In ten places of the asher an upright sheet must be held to the horizontal machine table. One common piece should do all of them, 240 a year.

Datum: the sheet's face towards the piece, and the table's top. The table is 12 mm aluminium plate. Its top ends 0.8 mm short of the 6 mm sheets. The sheets are 1.5 mm steel or 6 mm aluminium, with one M5 screw per piece, 12.5 mm above the table. They are fitted after the piece is in place, and some are removed for service.

In the tightest place there are 36 mm behind the sheet before the next part, and a moving platform comes down to 70 mm above the table.

The worst load comes from the operator's console. Someone leaning on one end of it puts 300 N downward on each piece, in the middle of the 6 mm sheet. Dry cleanroom.

A solid block does this with no bend or weld: 25 mm deep, 40 mm wide, 25 mm high, milled from 6061 plate and anodised. It stays well inside the 36 and 70 mm.

Two M5 × 30 cap screws go down into the table, 26 mm apart, so the block can't turn when the sheet's screw is tightened. They reach 10 mm into the 12 mm plate. Their heads sit in 5 mm counterbores, flush with the top.

The sheet's screw enters a tapped hole between them, 12.5 mm up and 13 mm deep. An M5 × 16 through the 6 mm sheet engages 10 mm, an M5 × 10 through the 1.5 mm sheet 8.5 mm. At least 7 mm of metal remains between this hole and the upright ones.

The 300 N act 3.8 mm outside the table's edge and tip the block about it. The table screws lie 11.7 mm behind that edge and share 300 × 3.8 / 11.7 = 97 N.

The model, in build123d:

```python
"""Fixing block."""

from collections import namedtuple
from functools import cache
from build123d import *

UP = (0, 0, 1)
RIGHT = (1, 0, 0)
CAP = "ISO4762"
BUTTON = "ISO7380"
SUNK = "ISO10642"
PAN = "ISO7045"
HEADS = {CAP: {3: (5.5, 3), 4: (7, 4), 5: (8.5, 5), 6: (10, 6), 8: (13, 8)},
         BUTTON: {2.5: (4.7, 1.4), 3: (5.7, 1.65), 4: (7.6, 2.2), 5: (9.5, 2.75), 6: (10.5, 3.3)},
         SUNK: {3: (6.72, 1.86), 4: (8.96, 2.48), 5: (11.2, 3.1), 6: (13.44, 3.72)},
         PAN: {6: (12, 4.6)}}
CLEARANCE = {2.5: 2.9, 3: 3.4, 4: 4.5, 5: 5.5, 6: 6.6, 8: 9}
COARSE = {2.5: 0.45, 3: 0.5, 4: 0.7, 5: 0.8, 6: 1, 8: 1.25, 16: 2}
CHEEK_T = 6
FIXING_BLOCK = 25
CUT = Mode.SUBTRACT
Screws = namedtuple("Screws", "head d length places")


def facing(point, way=UP):
    return Plane(origin=point, z_dir=way).location


def spots(points, z, way=UP):
    return [facing((x, y, z), way) for x, y in points]


def grid(dx, dy, x=0, y=0):
    return sorted({(x + i * dx / 2, y + j * dy / 2) for i in (-1, 1) for j in (-1, 1)})


def block(x0, x1, y0, y1, z0, z1, mode=Mode.ADD, r=0):
    """A rectangular boss or pocket along z, with corner radius r."""
    with BuildSketch(Plane.XY.offset(z0)) as outline:
        with Locations(((x0 + x1) / 2, (y0 + y1) / 2)):
            RectangleRounded(x1 - x0, y1 - y0, r) if r else Rectangle(x1 - x0, y1 - y0)
    extrude(outline.sketch, z1 - z0, mode=mode)


def boss(d, z0, z1, at=((0, 0),), mode=Mode.ADD):
    """Round bosses from z0 to z1, at points of the XY plane or along the z of places."""
    with Locations(*[(p if isinstance(p, Location) else Pos(*p)) * Pos(0, 0, (z0 + z1) / 2) for p in at]):
        Cylinder(d / 2, z1 - z0, mode=mode)


def bore(d, z0, z1, at=((0, 0),)):
    boss(d, z0, z1, at, CUT)


def clear(screws, counterbore=0):
    """Clearance holes for the screws, countersunk or counterbored."""
    across, high = HEADS[screws.head][screws.d]
    bore(CLEARANCE[screws.d], -screws.length, 0, screws.places)
    if screws.head == SUNK:
        with Locations(*screws.places):
            Cone(screws.d / 2, across / 2, high, align=(Align.CENTER, Align.CENTER, Align.MAX), mode=CUT)
    if counterbore:
        bore(across + 1, 0, counterbore, screws.places)


def tap(screws, beyond=None):
    """Tapped holes for the screws, four pitches deeper than their tips."""
    bore(screws.d, -screws.length - (4 * COARSE[screws.d] if beyond is None else beyond), 0, screws.places)


BLOCK_SCREWS = Screws(CAP, 5, 30, spots(grid(0, 26, -FIXING_BLOCK / 2), FIXING_BLOCK - 5))
CONSOLE_SCREWS = Screws(SUNK, 5, 16, [facing((CHEEK_T, 0, FIXING_BLOCK / 2), RIGHT)])


@cache
def make_fixing_block():
    with BuildPart() as holder:
        block(-FIXING_BLOCK, 0, -20, 20, 0, FIXING_BLOCK)
        clear(BLOCK_SCREWS, 5)
        tap(CONSOLE_SCREWS)
    return holder.part


result = make_fixing_block()
```
